- In a camera gimbal, this arm joins the yaw motor's rotor to the base of the roll motor.
- Datum: the yaw axis, vertical, and the rotor's face, which looks down.
- Roll motor: its axis is horizontal, crosses the yaw axis and lies 41.9 mm below the datum face. Its base stands 40 mm from the yaw axis, and the motor points back toward that axis.
- Both motors: 35 mm diameter, three M3 threads on an 11 mm radius, 120° apart, one of them on the side away from the other motor.
- Hung on it: 0.3 kg; allow five times that in shocks.
- Parts on the roll motor sweep up to 36 mm above the roll axis within 18 mm of the yaw axis, and up to 34 mm within 14 mm of it.
- Outdoors, dry.
- Three a year.

The arm is an angle: a level leg under the rotor, and an upright leg behind the roll motor. For three a year it is sintered in PA12, which makes the legs and both round pads in one light piece.

Everything is 5 mm thick. The level leg's underside is then 36.9 mm above the roll axis, clear of the 36 mm sweep. The screw heads, 1.7 mm high and within 14 mm of the yaw axis, clear the 34 mm there. The legs are 28 mm wide and meet in a bend of 8 mm inner radius, which spreads the stress.

In a shock, 0.3 kg × 9.81 × 5 = 15 N acts at 40 mm: 0.6 N m on a section modulus of 28 × 5² / 6 = 117 mm³, or 5 MPa. PA12 bears several times that.

Each end has a 35 mm pad that covers the motor's face, with three 3.4 mm holes.

The part in CadQuery (millimetres):

```python
"""Yaw arm. The origin lies on the yaw axis, 44.08 above the rotor's face; z is up, and the upright leg stands on the +x side."""

import cadquery as cq

SHEET = 3.04
CLEAR = {3: 3.4, 4: 4.5, 5: 5.5, 6: 6.6, 8: 9}  # clearance holes, ISO 273
BUFFER_H = 18
SERVO_D, SERVO_H, SERVO_BOLT_R, YOKE_T = 35, 20, 11, 5
GIMBAL_DROP = 86
ROLL_X = 40

YAW_Z = -2 * SHEET - BUFFER_H
YAW = cq.Plane(origin=(0, 0, YAW_Z), xDir=(1, 0, 0), normal=(0, 0, -1))
ROLL = cq.Plane(origin=(ROLL_X, 0, -GIMBAL_DROP), xDir=(0, 0, 1), normal=(-1, 0, 0))


def yoke(driven_by, carries, web, width):
    """An arm from one motor's rotor to the next one's base."""
    part = web.extrude(width / 2, both=True)
    for plane, offset in ((driven_by, SERVO_H), (carries, -YOKE_T)):
        pad = cq.Workplane(plane).workplane(offset=offset).circle(SERVO_D / 2).extrude(YOKE_T)
        screws = (
            cq.Workplane(plane)
            .workplane(offset=offset)
            .polarArray(SERVO_BOLT_R, 60, 360, 3)
            .circle(CLEAR[3] / 2)
            .extrude(YOKE_T)
        )
        part = part.union(pad).cut(screws)
    return part


top = YAW_Z - SERVO_H
bend = 8

web = (
    cq.Workplane("XZ")
    .moveTo(0, top)
    .lineTo(ROLL_X - bend, top)
    .tangentArcPoint((ROLL_X + YOKE_T, top - YOKE_T - bend), relative=False)
    .lineTo(ROLL_X + YOKE_T, -GIMBAL_DROP)
    .lineTo(ROLL_X, -GIMBAL_DROP)
    .lineTo(ROLL_X, top - YOKE_T - bend)
    .tangentArcPoint((ROLL_X - bend, top - YOKE_T), relative=False)
    .lineTo(0, top - YOKE_T)
    .close()
)

result = yoke(YAW, ROLL, web, 28)
```
